Design the body of a three-jaw air gripper, 3,000 a year. It is the cylinder and guides the jaws. Heights start at the rear face, angles at jaw 1.

- Rear: 34 mm spigot, less than 2 mm high; circlip 34 × 1.5 from 2 upward; 32.9 mm cap with 30.5 × 1.5 O-ring, ending at 8.3.
- Piston: 32 mm bore, stopped at 22; 28.5 × 2 O-ring, its groove travelling between 9.4 and 17.2.
- Rod: 9.92 mm, 9.8 × 1.9 O-ring.
- Cam: three 7.6 mm arms, 27 mm across, between 28.3 and 39.2, entering from the front.
- Jaws at 0°, 120°, 240°: neck 7.97 mm, flange 13.8 × 5.91 mm above 30.5; 98 N radially at height 74.
- Cover: 27.8 × 1.5 mm, flush at 41; M2 screws on a 19 mm circle at 60°, 180°, 300°.
- Mounting: three M4 on a 44 mm circle, from front or rear; 3 mm dowel at 270°.
- Two M5 ports, 0.6 MPa.
- Switches: 6.6 mm grooves, 4.8 mm mouths.

The switch grooves are undercut and run the full length, so at 3,000 a year I extrude them in 6061-T6, then saw, turn and mill. Hard anodising gives the bore and jaw slots a wearing surface.

The cylinder steps from 34 to 33 to 32 mm with tapered lead-ins, so the seals enter without being cut. A 6 mm wall separates cylinder and cam. It holds the rod seal, with a 2.5 mm land in front of it to carry side load.

A round pocket for the 27 mm cam would swallow the cover screws, which stand at 9.5 mm radius. The pocket is therefore a 13 mm bore with three lobes under the jaw slots. The slots are milled, to ±0.02 mm, to leave 0.09 mm at neck and flange height; once they are anodised and the jaws plated, 0.03 to 0.09 mm remains. A shallow channel under each jaw stores grease.

The front bolts sit in 8 mm recesses between the jaws. The rear threads lie under the jaws, where the body is solid. The outside is 52 mm.

The part in CadQuery (millimetres):

```python
"""Body."""

import math
import cadquery as cq

JAW_ANGLES = (0, 120, 240)
BOLT_ANGLES = (60, 180, 300)
EDGE = 0.3  # lead-in chamfers and broken edges
SEAL_LEAD, SEAL_LEAD_DROP = 1.4, 0.5  # 20 degree lead-in that a seal passes
BODY_D, BODY_L = 52, 41
NOSE_D, NOSE_ANGLE = 46, 30  # flat of the front face, and the chamfer round it
NOSE_Z = BODY_L - (BODY_D - NOSE_D) / 2 * math.tan(math.radians(NOSE_ANGLE))
REAR_CHAMFER = 0.5
SWITCH_SPREAD = 20.5  # a switch groove to either side of two bolt recesses
SWITCH_ANGLES = [angle + side * SWITCH_SPREAD for angle in BOLT_ANGLES[:2] for side in (-1, 1)]
SWITCH_W, SWITCH_MOUTH = 6.6, 4.8
SWITCH_FLOOR_R, SWITCH_LIP_R = 20.3, 24.1
SWITCH_FILLET, SWITCH_EDGE = 0.4, 0.25  # of the section; chamfer of the front mouth
BOLT_CIRCLE, BOLT_HOLE = 44, 4.5  # for M4 cap screws, ISO 273 medium
RECESS_W, RECESS_Z = 8, 32
MOUNT_THREAD, MOUNT_DEPTH, MOUNT_DRILLED = 4, 8, 10.5  # M4 from behind
DOWEL_D, DOWEL_DEPTH, DOWEL_ANGLE = 3, 3, 270  # 3 H9 for an ISO 2338 pin
DOWEL_DRILL, DOWEL_DRILLED = 2.8, 3.8
REGISTER_D, REGISTER_Z = 34, 3.9  # 34 H9 locating recess; the seals pass it and its ring groove without touching
SEAT_D, SEAT_Z = REGISTER_D - 2 * SEAL_LEAD_DROP, 8.2  # for the cap's seal; the piston's seal passes it and its airway likewise
RING_Z, RING_GROOVE_D, RING_GROOVE_W = 2, 35.7, 1.6  # groove's diameter and width to DIN 472
BORE_D, WALL_Z = 32, 22
ROD_HOLE = 10
ROD_GROOVE_Z, ROD_GROOVE_D, ROD_GROOVE_W = 22.9, 13.2, 2.3
ROD_LAND = 2.5  # bears the cam's side load, in front of the seal
POCKET_Z, POCKET_D = ROD_GROOVE_Z + ROD_GROOVE_W + ROD_LAND + EDGE, 13
LOBE_R, LOBE_FILLET = 15, 3.2  # a lobe of the pocket for each arm of the cam
PORT_THREAD, PORT_DEPTH, PORT_DRILLED = 5, 6, 7.3  # depths
PORT_SEAT_D, PORT_SEAT_R, PORT_CHAMFER, PORT_BLEND = 10, 25.3, 0.5, 0.5
AIRWAY_D, AIRWAY_END_R = 1.5, 14  # from each port's floor into its chamber
OPEN_AIRWAY_Z, SHUT_AIRWAY_Z = 8, 22.2  # beyond the piston seal's travel
PORTS = {"open": (320, 7.5, OPEN_AIRWAY_Z), "shut": (280, 23.5, SHUT_AIRWAY_Z)}  # angle, height, airway
JAW_Z = 30.5
NECK_W = 7.97  # of the jaw, ground to +-0.005 before plating
FLANGE_W, FLANGE_H = 14, 6  # of the slot
GUIDE_PLAY = 0.09
SLOT_W = NECK_W + GUIDE_PLAY
TEE_END_R, TEE_END_FILLET = 1.2, 6  # run-out of the flange's slot
CHANNEL_Z = JAW_Z - 0.5  # floor of the channel that holds grease under each jaw
SLOT_LEAD_R = 10  # the slots' edges lead the cam's arms in as far as this
COVER_SEAT_D = 28.2
COVER_T = 1.5
COVER_Z = BODY_L - COVER_T
SCREW_CIRCLE = 19
SCREW_DEPTH, SCREW_DRILLED = 4.4, 5.4
SCREW_THREAD = 2
PITCH = {2: 0.4, 4: 0.7, 5: 0.8}  # ISO metric coarse
THREAD_CHAMFER = 0.2
DRILL_POINT = 140
OUTWARD = (False, True, False)


def polar(radius, angle):
    return radius * math.cos(math.radians(angle)), radius * math.sin(math.radians(angle))


def around(radius, angles, z=0):
    """Places round the axis, each with its x pointing outward."""
    return [cq.Location((0, 0, 0), (0, 0, 1), angle) * cq.Location((radius, 0, z)) for angle in angles]


def copies(tool, places):
    """The tool at each of the places."""
    return cq.Workplane().newObject([tool.val().moved(place) for place in places])


def turned(points):
    """The points' outline of radius and height, revolved about the z axis."""
    return cq.Workplane("XZ").polyline(points).close().revolve(360, (0, 0, 0), (0, 1, 0))


def port_plane(angle, z):
    """On a port's seat, z outward."""
    return cq.Plane(origin=(*polar(PORT_SEAT_R, angle), z), xDir=(0, 0, 1), normal=(*polar(1, angle), 0))


def blind_hole(d, depth, drill, drilled, point=DRILL_POINT, lead=THREAD_CHAMFER):
    """The room of a tapped or reamed hole below z = 0: chamfer, full size, drilled run-out and point."""
    tip = drilled + drill / 2 / math.tan(math.radians(point / 2))
    return turned([(0, 0), (0, -tip), (drill / 2, -drilled), (drill / 2, -depth), (d / 2, -depth), (d / 2, -lead), (d / 2 + lead, 0)])


def tapped_hole(d, depth, drilled, **form):
    return blind_hole(d, depth, d - PITCH[d], drilled, **form)


def port_seat():
    """The room of a spot face above z = 0, its wall blended into its floor."""
    return cq.Workplane().circle(PORT_SEAT_D / 2).extrude(PORT_SEAT_D).edges("<Z").fillet(PORT_BLEND)


def groove_mouth():
    """The room of a switch groove's chamfer, with the front face at z = 0: on that face, then down the nose along walls and lips."""
    crease = math.sqrt(NOSE_D ** 2 - SWITCH_W ** 2) / 2
    stretches = ((0, SWITCH_FLOOR_R, SWITCH_LIP_R, SWITCH_W), (NOSE_ANGLE, SWITCH_FLOOR_R, SWITCH_LIP_R, SWITCH_W), (NOSE_ANGLE, crease, crease + SWITCH_W, SWITCH_MOUTH))
    mouth = cq.Workplane()
    for slope, start, end, width in stretches:
        cos, sin = math.cos(math.radians(slope)), math.sin(math.radians(slope))
        length = (end - start) / cos
        mouth = mouth.union(
            cq.Workplane(cq.Plane(origin=(crease, 0, 0), xDir=(cos, 0, -sin), normal=(sin, 0, cos)))
            .workplane(offset=SWITCH_EDGE)
            .center(((start + end) / 2 - crease) / cos, 0)
            .rect(length + 4 * SWITCH_EDGE, width + 4 * SWITCH_EDGE)
            .workplane(offset=-3 * SWITCH_EDGE)
            .rect(length - 2 * SWITCH_EDGE, width - 2 * SWITCH_EDGE)
            .loft(ruled=True)
        )
    return mouth


def profile():
    """The extruded profile: a round with four lipped switch grooves."""
    groove = (
        cq.Workplane()
        .box(SWITCH_LIP_R - SWITCH_FLOOR_R, SWITCH_W, BODY_L, centered=OUTWARD)
        .union(cq.Workplane().box(BODY_D / 2, SWITCH_MOUTH, BODY_L, centered=OUTWARD))
    )
    return (
        cq.Workplane()
        .circle(BODY_D / 2)
        .extrude(BODY_L)
        .cut(copies(groove, around(SWITCH_FLOOR_R, SWITCH_ANGLES)))
        .edges("|Z")
        .filter(lambda corner: abs(corner.Center().y) > SWITCH_FILLET)
        .fillet(SWITCH_FILLET)
    )


mount_hole = tapped_hole(MOUNT_THREAD, MOUNT_DEPTH, MOUNT_DRILLED)
dowel_hole = blind_hole(DOWEL_D, DOWEL_DEPTH, DOWEL_DRILL, DOWEL_DRILLED, lead=EDGE)
screw_hole = tapped_hole(SCREW_THREAD, SCREW_DEPTH, SCREW_DRILLED)
port_hole = tapped_hole(PORT_THREAD, PORT_DEPTH, PORT_DRILLED, point=180, lead=PORT_CHAMFER)
seat, mouth = port_seat(), groove_mouth()
body = profile()

# Chamfers of both rims
body = body.cut(turned([(NOSE_D / 2, BODY_L), (BODY_D - NOSE_D / 2, 2 * NOSE_Z - BODY_L), (BODY_D - NOSE_D / 2, BODY_L)]))
body = body.cut(turned([(BODY_D / 2 - REAR_CHAMFER, 0), (BODY_D / 2 + REAR_CHAMFER, 0), (BODY_D / 2 + REAR_CHAMFER, 2 * REAR_CHAMFER)]))

# Chamfers of the switch grooves' front mouths
body = body.cut(copies(mouth, around(0, SWITCH_ANGLES, BODY_L)))

# Locating recess, cap seat, bore, rod hole, cam pocket and cover seat, with the grooves of ring and rod seal
bore = turned([
    (0, 0), (REGISTER_D / 2 + EDGE, 0), (REGISTER_D / 2, 2 * EDGE), (REGISTER_D / 2, REGISTER_Z),
    (SEAT_D / 2, REGISTER_Z + SEAL_LEAD), (SEAT_D / 2, SEAT_Z), (BORE_D / 2, SEAT_Z + SEAL_LEAD), (BORE_D / 2, WALL_Z),
    (ROD_HOLE / 2 + EDGE, WALL_Z), (ROD_HOLE / 2, WALL_Z + EDGE), (ROD_HOLE / 2, POCKET_Z - EDGE),
    (ROD_HOLE / 2 + EDGE, POCKET_Z), (POCKET_D / 2, POCKET_Z), (POCKET_D / 2, COVER_Z - EDGE),
    (POCKET_D / 2 + EDGE, COVER_Z), (COVER_SEAT_D / 2, COVER_Z), (COVER_SEAT_D / 2, BODY_L), (0, BODY_L),
])
ring_groove = cq.Workplane(origin=(0, 0, RING_Z)).circle(RING_GROOVE_D / 2).extrude(RING_GROOVE_W)
rod_groove = cq.Workplane(origin=(0, 0, ROD_GROOVE_Z)).circle(ROD_GROOVE_D / 2).extrude(ROD_GROOVE_W)
body = body.cut(bore).cut(ring_groove).cut(rod_groove)

# T-slots with their grease channels, and the pocket's lobes under them
slot = cq.Workplane(origin=(0, 0, CHANNEL_Z)).box(BODY_D, SLOT_W, BODY_L - CHANNEL_Z, centered=OUTWARD)
root_z = JAW_Z + FLANGE_H - EDGE
root = (  # clears the jaw's root radius
    cq.Workplane("YZ")
    .polyline([
        (-SLOT_W / 2 - 2 * EDGE, root_z), (SLOT_W / 2 + 2 * EDGE, root_z),
        (SLOT_W / 2 - EDGE, root_z + 3 * EDGE), (-SLOT_W / 2 + EDGE, root_z + 3 * EDGE),
    ])
    .close()
    .extrude(BODY_D)
)
lead = (  # lead-in for the cam's arm
    cq.Workplane("YZ")
    .pushPoints([(side * SLOT_W / 2, COVER_Z) for side in (-1, 1)])
    .polygon(4, 2 * EDGE)
    .extrude(SLOT_LEAD_R)
)
slot = slot.union(root).union(lead)
tee = cq.Workplane().box(BODY_D, FLANGE_W, FLANGE_H, centered=OUTWARD).edges("|Z").fillet(TEE_END_FILLET)
lobe = cq.Workplane().box(LOBE_R, SLOT_W, JAW_Z - POCKET_Z, centered=OUTWARD).edges("|Z").fillet(LOBE_FILLET)
body = body.cut(copies(slot, around(0, JAW_ANGLES)))
body = body.cut(copies(tee, around(TEE_END_R, JAW_ANGLES, JAW_Z)))
body = body.cut(copies(lobe, around(0, JAW_ANGLES, POCKET_Z)))

# Bolt recesses and their through holes
recess = cq.Workplane().slot2D(2 * RECESS_W, RECESS_W).extrude(BODY_L - RECESS_Z)
bolt_hole = turned([
    (0, 0), (BOLT_HOLE / 2 + EDGE, 0), (BOLT_HOLE / 2, EDGE),
    (BOLT_HOLE / 2, RECESS_Z - EDGE), (BOLT_HOLE / 2 + EDGE, RECESS_Z), (0, RECESS_Z),
])
body = body.cut(copies(recess, around((BOLT_CIRCLE + RECESS_W) / 2, BOLT_ANGLES, RECESS_Z)))
body = body.cut(copies(bolt_hole, around(BOLT_CIRCLE / 2, BOLT_ANGLES)))

# Tapped holes and dowel hole of the rear face
from_behind = cq.Location((0, 0, 0), (1, 0, 0), 180)
body = body.cut(copies(mount_hole, [place * from_behind for place in around(BOLT_CIRCLE / 2, JAW_ANGLES)]))
body = body.cut(copies(dowel_hole, [place * from_behind for place in around(BOLT_CIRCLE / 2, [DOWEL_ANGLE])]))

# Holes of the cover screws
body = body.cut(copies(screw_hole, around(SCREW_CIRCLE / 2, BOLT_ANGLES, COVER_Z)))

# Ports and airways
for angle, z, airway_z in PORTS.values():
    place = port_plane(angle, z).location
    airway = cq.Workplane(port_plane(angle, airway_z)).circle(AIRWAY_D / 2).extrude(AIRWAY_END_R - PORT_SEAT_R)
    body = body.cut(copies(seat, [place])).cut(copies(port_hole, [place])).cut(airway)

result = body
```
